This is the upper surface of a survey drone's detachable left wing, from 620 to 3,060 mm off the centreline. The section is 12.5 per cent thick from 920 mm outward and 11 per cent at the root; the chord falls from 611 mm at the root to 317 mm at the tip, and the leading edge runs aft by 0.28 mm per mm of span. Ribs, spar and webs support it from below and leave free strips 34 mm wide where the wing is deepest; there it must stay flat at 0.33 per cent compression, from gusts and 35 K of sun. An elevon 1,180 mm long turns in a cut-out at the trailing edge: its hinge starts 1,860 mm out, 112 mm ahead of the chord's end (the skin's bevelled edge runs on 7 mm behind that), slants aft by 0.19 mm per mm and needs 3 mm free at each end. Forty are needed a year, and the skin stays dry inside.

Buckling between the supports sets the thickness. A long strip stays flat to about 3.8 x (t/b)². With b = 34 mm, a 1.0 mm sheet reaches 0.33 per cent and has nothing in hand; 1.1 mm reaches 0.40.

Polycarbonate is tough and forms well, and no fuel reaches the wing. One thermoformed sheet makes the whole 2.44 m surface, so there is no joint across the span. A laminate would be lighter but needs a hand lay-up for each wing.

The elevon's cut-out is routed after forming. It is 1,186 mm long, which gives the 3 mm at each end, and its front edge lies 10 mm ahead of the hinge, so the skin ends as a lip over the elevon's round nose. Just ahead of the trailing edge, 8 mm holes bite 1 mm into the cut-out's ends. They do not round off the corners: each leaves a sliver 0.5 mm wide behind it, which must be filed away before the skin is bonded.

The part in build123d (millimetres):

```python
"""Left upper skin."""

import math
from functools import cache
from build123d import *

SEAM = 0.09  # half the bond line between an upper and a lower skin
APEX_Y, SWEEP = 330, 0.28  # leading edge on the centreline, and its run aft per mm of span
APEX_CHORD, TAPER = 592, 0.09
THICK, CAMBER = 0.125, 0.015  # shares of the chord
TAIL, TAIL_BEVEL = 0.8, 15  # half height of the trailing edge, and the angle at which each skin runs out on the parting
KINK_X, KINK_RUN = 920, 0.25  # inboard of here the trailing edge runs slightly aft toward the root
ROOT_X = 620
TIP_X = 3060
WING_WALL = 1.1
BLEND = ((120, 520, 150), (170, 400, 100), (230, 275, 55), (300, 160, 25), (380, 72, 8), (480, 18, 1), (590, 0, 0), (620, 0, 0))
FAIRING = ((-640, 8, 0), (-500, 12, 0), (-300, 16, 0), (300, 16, 0), (500, 13, 0), (600, 8, 0), (660, 5, 2.5))  # root fillet: y, leg, how far it has sunk away
BODY = ((-700, 150, 250, 60), (-560, 168, 260, 116), (-400, 183, 267, 168), (-200, 190, 270, 190), (200, 190, 270, 190), (450, 184, 252, 160), (700, 165, 205, 84), (960, 125, 135, 52))
FULL = {1: 0.45, -1: 0.8}  # back and belly: 0 is an ellipse, 1 a rectangle
SPAR_SHARE, SPAR_Z = 0.3, 8
SPAR_Y, SPAR_RUN = APEX_Y - SPAR_SHARE * APEX_CHORD, SWEEP - SPAR_SHARE * TAPER
SPAR_ANGLE = math.degrees(math.atan(SPAR_RUN))
SPAR_COS = math.cos(math.atan(SPAR_RUN))
JOINER_BOLTS = (685, 745, 981, 1041)
LEAD_AFT = 70
LEAD_HOLE = 14
ELEVON_X = 1860
ELEVON_LONG = 1180
ELEVON_CHORD = 110
ELEVON_GAP = 3
HINGE_RUN, HINGE_Z = SWEEP - TAPER, 1
HINGE_Y = APEX_Y - APEX_CHORD - HINGE_RUN * ELEVON_X + ELEVON_CHORD + 2
HINGE_ANGLE = math.degrees(math.atan(HINGE_RUN))
COVE_LIP = 10
HORN_NOTCH = 17
RELIEF_D, RELIEF_AFT = 8, 114  # the notch for the elevon ends in a hole at the trailing edge
HORN_CHEEK = 4
BALL_W = 6
SERVO_BAY, SERVO_BAY_AT = (112, 76), (561, 77)  # along and ahead of the hinge
BLISTER_AT = (-1235, -270)
STRAP_EYE = (110, -34)
EYE_PLATE = 5
EYE_W = 24
CLEAT_GAUGE = 19
X, Y, Z = Vector(1, 0, 0), Vector(0, 1, 0), Vector(0, 0, 1)


@cache
def fair(rows, s):
    """The rows' values at s, on smooth curves that never overshoot them and run on straight past the ends."""
    k = min(max(sum(row[0] <= s for row in rows) - 1, 0), len(rows) - 2)
    step = rows[k + 1][0] - rows[k][0]
    t = min(max((s - rows[k][0]) / step, 0), 1)
    past = s - rows[k][0] - t * step
    values = []
    for i in range(1, len(rows[0])):
        rates = [(b[i] - a[i]) / (b[0] - a[0]) for a, b in zip(rows, rows[1:])]
        slopes = [rates[0], *(2 * p * q / (p + q) if p * q > 0 else 0 for p, q in zip(rates, rates[1:])), rates[-1]]
        a, b, p, q = rows[k][i], rows[k + 1][i], slopes[k], slopes[k + 1]
        values.append((1 + 2 * t) * (1 - t) ** 2 * a + t * (1 - t) ** 2 * step * p + t * t * (3 - 2 * t) * b + t * t * (t - 1) * step * q + past * (p if past < 0 else q))
    return values


def spread(start, end, count):
    return [start + (end - start) * k / (count - 1) for k in range(count)]


def squircle(angle, full):
    """A point of the unit outline between a circle (full 0) and a square (full 1)."""
    r = math.sqrt(2 / (1 + math.sqrt(1 - full * math.sin(2 * angle) ** 2)))
    return r * math.cos(angle), r * math.sin(angle)


def aerofoil(side, t, chord, thick, camber):
    """Height of the upper (side 1) or lower (side -1) surface at t squared of the chord: NACA thickness on a reflexed mean line."""
    u = t * t
    half = 5 * thick * (0.2969 * t - 0.126 * u - 0.3516 * u**2 + 0.2843 * u**3 - 0.1036 * u**4)
    return chord * (side * half + camber * u * (1 - u) * (0.8 - u) / 0.105) + side * (SEAM + TAIL * u)


def wing(side, x, t):
    """The inner face of the right wing's skin."""
    lead, trail = fair(BLEND, min(x, ROOT_X))
    chord = APEX_CHORD - TAPER * x + lead
    stretch = (trail + KINK_RUN * max(KINK_X - x, 0)) * (max(t * t - 0.35, 0) / 0.65) ** 2
    return Vector(x, APEX_Y - SWEEP * x + lead - chord * t * t - stretch, aerofoil(side, t, chord, THICK, CAMBER))


def hull(side, y, t):
    """The inner face of the body's shell; t runs from its left side to its right."""
    half, back, belly = fair(BODY, y)
    across, high = squircle(math.pi * (1 - t), FULL[side])
    return Vector(half * across, y, side * (SEAM + high * (back if side > 0 else belly)))


def wing_share(x, y):
    low, high = 0, 1
    for _ in range(24):
        t = (low + high) / 2
        low, high = (t, high) if wing(1, x, t).Y > y else (low, t)
    return t


def wing_height(side, x, y):
    return wing(side, abs(x), wing_share(abs(x), y)).Z


def hull_height(side, x, y):
    half, back, belly = fair(BODY, y)
    across = min(abs(x) / half, 1) ** 2
    return side * (SEAM + (back if side > 0 else belly) * math.sqrt((1 - across) / (1 - FULL[side] * across)))


def stub_height(side, x, y):
    tail = wing(side, x, 1)
    return wing_height(side, x, y) if y > tail.Y else tail.Z - side * (tail.Y - y) * math.tan(math.radians(TAIL_BEVEL))


@cache
def root_corner(side, y, rise):
    """The point of the body's side at y that lies this far beyond the stub's skin."""
    low, high = BLEND[0][0], fair(BODY, y)[0]
    for _ in range(30):
        x = (low + high) / 2
        low, high = (x, high) if side * (hull_height(side, x, y) - stub_height(side, x, y)) > rise else (low, x)
    return Vector(x, y, stub_height(side, x, y) + side * rise)


def fairing(side, y, t):
    """The inner face of the fillet between body and stub; it dips into both at its ends."""
    leg, sunk = fair(FAIRING, y)
    corner, up = root_corner(side, y, 0), root_corner(side, y, leg)
    out = Vector(corner.X + leg, y, stub_height(side, corner.X + leg, y))
    t = 1.4 * t - 0.2
    return up * (1 - t) + out * t + (corner * 2 - up - out) * (0.6 * t * (1 - t)) - Vector(sunk, 0, side * sunk)


def outward(surface, side, s, t):
    return (surface(side, s, t + 1e-4) - surface(side, s, t - 1e-4)).cross(surface(side, s + 0.01, t) - surface(side, s - 0.01, t)).normalized() * side


def line_of(surface, side, s, out=0, start=0, end=1, count=25):
    """Points of the section at s, standing out from the surface by that much."""
    across = Y if surface in (hull, fairing) else X
    points = []
    for t in spread(start, end, count):
        normal = outward(surface, side, s, t) if out else Z
        flat = normal - across * normal.dot(across)
        point = surface(side, s, t) + flat * (out / flat.dot(flat))
        points.append(Vector(point.X, point.Y, side * SEAM) if (t == 0 and surface is not fairing) or (t == 1 and surface is hull) else point)
    return points


def curve(points):
    return Edge.make_spline(points, parameters=list(range(len(points))))


def lines(*points):
    return [Edge.make_line(a, b) for a, b in zip(points, points[1:])]


def run_out(tail, side, level):
    """Where the bevel behind a trailing edge comes down to a level."""
    return Vector(tail.X, tail.Y - (side * tail.Z - level) / math.tan(math.radians(TAIL_BEVEL)), side * level)


def outer_edges(surface, side, s, wall):
    """The outer face of a skin at s, with its two ends on the parting."""
    points = line_of(surface, side, s, wall)
    if surface is hull:
        return [curve(points)], points[0], points[-1]
    foot = run_out(surface(side, s, 1), side, SEAM) - Y * (wall / math.sin(math.radians(TAIL_BEVEL)))
    return [curve(points), *lines(points[-1], foot)], points[0], foot


def skin_section(surface, side, s, wall):
    edges, first, last = outer_edges(surface, side, s, wall)
    inner = line_of(surface, side, s)
    return Wire([*edges, *lines(last, run_out(inner[-1], side, SEAM), inner[-1]), curve(inner), *lines(inner[0], first)])


def rounded(width, length, radius, place=Location()):
    with BuildSketch() as outline:
        with Locations(place):
            RectangleRounded(width, length, radius)
    return outline.sketch


def spar_y(x, aft=0):
    return SPAR_Y - SPAR_RUN * x - aft / SPAR_COS


SPAR = Pos(0, SPAR_Y, SPAR_Z) * Rot(0, 0, -SPAR_ANGLE)  # x along the right spar
HINGE = Pos(ELEVON_X, HINGE_Y, HINGE_Z) * Rot(0, 0, -HINGE_ANGLE)  # x along the right elevon's hinge
ANCHOR_AT = JOINER_BOLTS[-1] + CLEAT_GAUGE + EYE_PLATE / 2
ANCHOR = SPAR * Pos(ANCHOR_AT, 0, -SPAR_Z)  # the strap's anchor is the wing's first nose rib
SERVO_BAY_PLACE = HINGE * Pos(*SERVO_BAY_AT, -HINGE_Z)
RELIEFS = [HINGE * Pos(along, -RELIEF_AFT, -HINGE_Z) for along in (0, ELEVON_LONG)]
COAX_AT = (-BLISTER_AT[0], spar_y(-BLISTER_AT[0], LEAD_AFT))


def servo_opening(grow=0):
    return rounded(SERVO_BAY[0] + 2 * grow, SERVO_BAY[1] + 2 * grow, max(8 + grow, 4), SERVO_BAY_PLACE)


def wing_openings(side, coax=False):
    with BuildSketch() as openings:
        add(rounded(ELEVON_LONG + 2 * ELEVON_GAP, 160, 3, HINGE * Pos(ELEVON_LONG / 2, COVE_LIP - 80, -HINGE_Z)))
        if side < 0:
            add([servo_opening(), rounded(2 * HORN_CHEEK + BALL_W + 4, 30, 3, HINGE * Pos(ELEVON_LONG / 2, HORN_NOTCH - 15, -HINGE_Z)), rounded(EYE_PLATE + 3, EYE_W + 14, 3, ANCHOR * Pos(0, STRAP_EYE[0] - 3, 0))])
        if coax:
            with Locations(COAX_AT):
                Circle(LEAD_HOLE / 2)
    return openings.sketch


def wing_skin(side, coax=False):
    with BuildPart() as skin:
        add(Solid.make_loft([skin_section(wing, side, x, WING_WALL) for x in (ROOT_X, KINK_X, TIP_X)], ruled=True))
        extrude(wing_openings(side, coax), amount=100, both=True, mode=Mode.SUBTRACT)
        with Locations(*RELIEFS):
            Cylinder(RELIEF_D / 2, 20, mode=Mode.SUBTRACT)
    return skin.part


right = wing_skin(1)

with BuildPart() as piece:
    add(mirror(right, about=Plane.YZ, mode=Mode.PRIVATE))

result = piece.part
```
